Twelve lithium-ion cells, 18.4 mm across and 65 mm long, stand in two rows of six in a battery case that is 76.5 mm high inside at its mouth and 75.4 mm at its far wall, with guides 121.4 mm apart. One holder at each end of the cells has to space them and keep their welded links, which reach 13.9 mm to each side of the pack's middle plane, off the case. The holders also grip a protection board of 44 × 60 × 1.6 mm that stands parallel to the rows, 21.7 mm from that plane and 36 mm to one side of the middle. On the board's side, four fingers of the case's cover end 25.2 mm from the plane and hold the pack by its holders; on the other side the case's far wall is 21.1 mm away. The material must not feed a fire, and 40,000 holders are needed a year.

The same holder has to serve both ends, or we pay for two moulds. I therefore give it two board slots, mirrored about the middle; whichever way up it lies, one of them meets the board. The slot is 1.8 mm wide and takes 3.5 mm of the board's edge. The outer walls of both slots stand 25.2 mm from the middle plane, where the cover's fingers meet them.

Twelve rings, 6 mm deep with 18.7 mm bores, hold the cells at 19.8 mm pitch. That keeps 1.4 mm between cans and makes the pack 121.2 mm wide, a sliding fit in its guides.

Two rails stand 5 mm beyond the cell ends. They catch the cells' outer edges, and the links lie between them with 1 mm to spare at each side. The pack is then 65 + 2 × 5 = 75 mm high, within the 75.4 mm that the case has at its narrowest.

It is injection moulded in PC-ABS of class V0, parted between rings and rails, with no slides.

The part in FreeCAD (millimetres):

```python
"""Cell holder."""

import math
import FreeCAD as App
import Part
from FreeCAD import Vector

Z = Vector(0, 0, 1)
SIDES = (-1, 1)
DRAFT, RIB_DRAFT = 1.0, 0.6
BOARD_T = 1.6
CASE_Z = (98.0, 181.5)
CASE_MID = sum(CASE_Z) / 2
CELL_D, CELL_LONG, CELL_GRID, CELL_COLUMNS, PACK_Y = 18.4, 65.0, 19.8, 6, 138.6  # 18650 cells, 6S2P
HOLDER_RING = 22.2
HOLDER_FOOT = 5.0
HOLDER_DEEP = 6.0
BMS_AT, BMS, BMS_PAD = Vector(-36.0, 160.3, CASE_MID), (44.0, 60.0), (158.4, 163.8)


def tan(degrees):
    return math.tan(math.radians(degrees))


def peg(d, at, long, draft=RIB_DRAFT):
    """A round boss, or the pin of a hole: d across at its root, narrowing upwards."""
    return Part.makeCone(d / 2, d / 2 - long * tan(draft), long, at)


def block(x, y, z, way=Z, draft=RIB_DRAFT):
    """A rib, pad or pocket between the limits x, y and z: full size at its root, narrowing along its way."""
    root, tip = z if way.z > 0 else (z[1], z[0])
    wires = []
    for level, inset in ((root, 0), (tip, abs(tip - root) * tan(draft))):
        x0, x1 = x[0] + inset, x[1] - inset
        y0, y1 = y[0] + inset, y[1] - inset
        corners = [Vector(x0, y0, level), Vector(x1, y0, level), Vector(x1, y1, level), Vector(x0, y1, level)]
        wires.append(Part.makePolygon(corners + corners[:1]))
    return Part.makeLoft(wires, True, True)


def about(middle, half):
    return middle - half, middle + half


CELL_XS = [(k - (CELL_COLUMNS - 1) / 2) * CELL_GRID for k in range(CELL_COLUMNS)]


def make_cell_holder():
    """Twelve rings on two rails, and two slots, of which one takes an edge of the protection module."""
    solids, pockets = [], []
    for x in CELL_XS:
        for s in SIDES:
            foot = Vector(x, s * CELL_GRID / 2, HOLDER_FOOT)
            solids.append(Part.makeCylinder(HOLDER_RING / 2, HOLDER_DEEP / 2, foot))
            solids.append(peg(HOLDER_RING, foot + Z * (HOLDER_DEEP / 2), HOLDER_DEEP / 2, 2))
            pockets.append(peg(CELL_D + 0.3, foot, HOLDER_DEEP, -RIB_DRAFT))
    for s in SIDES:
        at = Vector(s * BMS_AT.x, -PACK_Y, HOLDER_FOOT)
        pad = block(about(0, BMS[0] / 2 + 1.9), BMS_PAD, (0, HOLDER_DEEP))
        slot = block(about(0, BMS[0] / 2 + 0.15), (BMS_AT.y - 0.1, BMS_AT.y + BOARD_T + 0.1), ((CELL_LONG - BMS[1]) / 2, HOLDER_DEEP), -Z)
        solids.append(pad.translated(at))
        pockets.append(slot.translated(at))
    holder = solids[0].multiFuse(solids[1:]).removeSplitter()
    holder = holder.cut(pockets)
    rails = [block(about(0, CELL_XS[-1] + 8), about(s * (CELL_GRID / 2 + 6.2), 1.2), (0, HOLDER_FOOT), -Z, DRAFT) for s in SIDES]
    return holder.multiFuse(rails).removeSplitter()


result = make_cell_holder()
Part.show(result)
```
